- Main beam of a floor rail on which a 1.8 t robot carriage runs. Each side of the rail is 12 m long.
- No piece may be longer than 7 m, and the two lengths must meet above a foot at mid-rail.
- Datum: the rail's centre line and the top of the feet. Feet stand every 1,660 mm, with the last one 850 mm further on.
- The guide's seat, 70 mm wide, lies 100 mm above the feet, centred 240 mm from the centre line. Cover posts, 25 mm square, stand at 160 mm. On one side a rack's seat, 70 mm wide, is centred at 111 mm. All are welded on.
- Cross ties end 114 mm from the centre line.
- Three guide blocks, 625 mm apart, each press down with 6 kN.
- Dusty indoor hall. 240 a year.

The top must carry both the guide's seat and the posts, so it has to span from 148 to 275 mm off the centre line. A 200 × 100 mm hollow section laid flat covers 114 to 314 mm and gives the right height without packing. The rack's seat overhangs its inner edge. It is S235, which welds readily, sawn to 6,000 mm; two lengths make one side.

With the middle block at mid-span, a single 1,660 mm span sees 9,000 × 830 − 6,000 × 625 = 3.7 × 10⁶ N·mm. The 8 mm wall gives a section modulus of about 140,000 mm³, so the stress is about 26 MPa. Stiffness governs: the bare span would sag about 0.7 mm. The tube runs on over several feet, which reduces that. It has no holes or cut-outs, so the saw finishes it.

The model, in CadQuery:

```python
"""Bed tube."""

import cadquery as cq

RAIL_LENGTH = 12000
SECTION_LENGTH = RAIL_LENGTH / 2
TUBE_W = 200
TUBE_H = 100
TUBE_WALL = 8
TUBE_R = 16


def hollow_section(width, height, wall, radius, length):
    """EN 10219 tube along z, centred on the origin."""
    outer = cq.Workplane("XY").box(width, height, length).edges("|Z").fillet(radius)
    inner = (
        cq.Workplane("XY")
        .box(width - 2 * wall, height - 2 * wall, length)
        .edges("|Z")
        .fillet(radius - wall)
    )
    return outer.cut(inner)


result = hollow_section(TUBE_W, TUBE_H, TUBE_WALL, TUBE_R, SECTION_LENGTH)
```
